Bare steel handles are cold and slippery in a wet hand, so both handles of our pliers need a covering. One design serves both, which makes 200,000 a year.

Taking x from the mouth of the covering, the steel runs on to x = 126 mm, where it ends in a rounded tip. It is 7 mm thick, about 11 mm wide at the mouth and 9.5 to 10 mm from x = 20 on, with R1.5 edges. Each face has six dimples, 5 mm across and 0.6 mm deep, every 15 mm from x = 35. The pliers are already assembled when the covering goes on, and the joint is oiled afterwards.

A hand squeezes with 300 N, and pulls and twists as it turns a pipe. Keep the covering under 13 mm thick, so that the tool passes between pipes. There is no electrical rating to meet. The shop moulds plastics but has no dip line.

Soft PVC gives a warm, non-slip hold. With no dip line, it is moulded straight onto the handle, which must be degreased and primed first; that is why the oiling waits.

The covering is 10 mm thick over 7 mm steel, so each face has 1.5 mm of vinyl. Along the edges the wall is roughly 1.2 to 1.6 mm, enough for the mould to fill. The outside is 13.4 mm wide at the mouth and a little over 12 mm along the hand, with well-rounded corners and no ridges to press into the palm.

Vinyl fills the twelve dimples, so the grip is keyed against pulling off as well as bonded. It runs to 131.5 mm, 5.5 mm past the steel, and closes in a blunt point that covers the handle's end. The edge at the mouth is rounded to 0.5 mm.

The model, in CadQuery:

```python
"""Grip."""

import cadquery as cq

SHANK_THICK = 7
DRAFT = 6
RECESS_DRAFT = 10
EDGE_R = 1.5
GRIP_LENGTH, GRIP_THICK, GRIP_LIP = 131.5, SHANK_THICK + 3, 0.5
GRIP_ROWS = [(x, y, width, GRIP_THICK) for x, y, width in
             [(0, 0, 13.4), (20, 0.4, 12.6), (45, 0.5, 12.4), (70, 0.5, 12.4), (95, 0.4, 12.4), (120, 0, 12.2)]]
TIP_ROWS = [(x, 0, width, thick) for x, width, thick in
            [(122, 12.1, 9.9), (124, 11.7, 9.7), (126, 10.7, 9.1), (128, 8.8, 7.6), (129.6, 6.2, 5.4), (130.8, 3.4, 3), (GRIP_LENGTH, 1, 0.9)]]
DIMPLES, DIMPLE_FROM, DIMPLE_PITCH, DIMPLE_D, DIMPLE_DEPTH = 6, 35, 15, 5, 0.6  # in both faces of a handle; they key the grip
HANDLE = [(-8, 5.4, 300), (50, 5.5, 1500), (126, 4.7, 4.5), (126, -4.7, 4.5), (22, -4.4, 300), (-8, -5.7, 35)]


def outline(rows):
    wire = cq.Wire.makePolygon([cq.Vector(x, y, 0) for x, y, r in rows], close=True)
    for x, y, r in rows:
        corner = min(wire.Vertices(), key=lambda v: (v.Center() - cq.Vector(x, y, 0)).Length)
        wire = wire.fillet2D(r, [corner])
    return wire


def forged_half(rows, thick):
    """What one die forms of a flat body: drafted from the parting, its edge rounded."""
    return (
        cq.Workplane("XY")
        .newObject([outline(rows)])
        .toPending()
        .extrude(thick / 2, taper=DRAFT)
        .faces(">Z")
        .edges()
        .fillet(EDGE_R)
    )


def dimples():
    """What a die sinks into the face of a handle."""
    return (
        cq.Workplane("XY", origin=(0, 0, SHANK_THICK / 2))
        .pushPoints([(DIMPLE_FROM + k * DIMPLE_PITCH, 0) for k in range(DIMPLES)])
        .circle(DIMPLE_D / 2)
        .extrude(-DIMPLE_DEPTH, taper=RECESS_DRAFT)
    )


def section(x, y, width, thick):
    wire = cq.Workplane("YZ", origin=(x, y, 0)).rect(width, thick).val()
    return wire.fillet2D(0.36 * thick, wire.Vertices())


def grip_body():
    sleeve, tip = [
        cq.Solid.makeLoft([section(*row) for row in rows])
        for rows in (GRIP_ROWS, GRIP_ROWS[-1:] + TIP_ROWS)
    ]
    body = cq.Workplane(obj=sleeve).union(cq.Workplane(obj=tip))
    return body.faces("<X").edges().fillet(GRIP_LIP)


def handle():
    """The steel inside a grip, the same on both arms."""
    half = forged_half([(x, y, r if x > 0 else 2) for x, y, r in HANDLE], SHANK_THICK)
    return half.cut(dimples()).mirror("XY", union=True)


# The shop has no dip line, so the vinyl is moulded on the handle
grip = grip_body().cut(handle())

result = grip
```
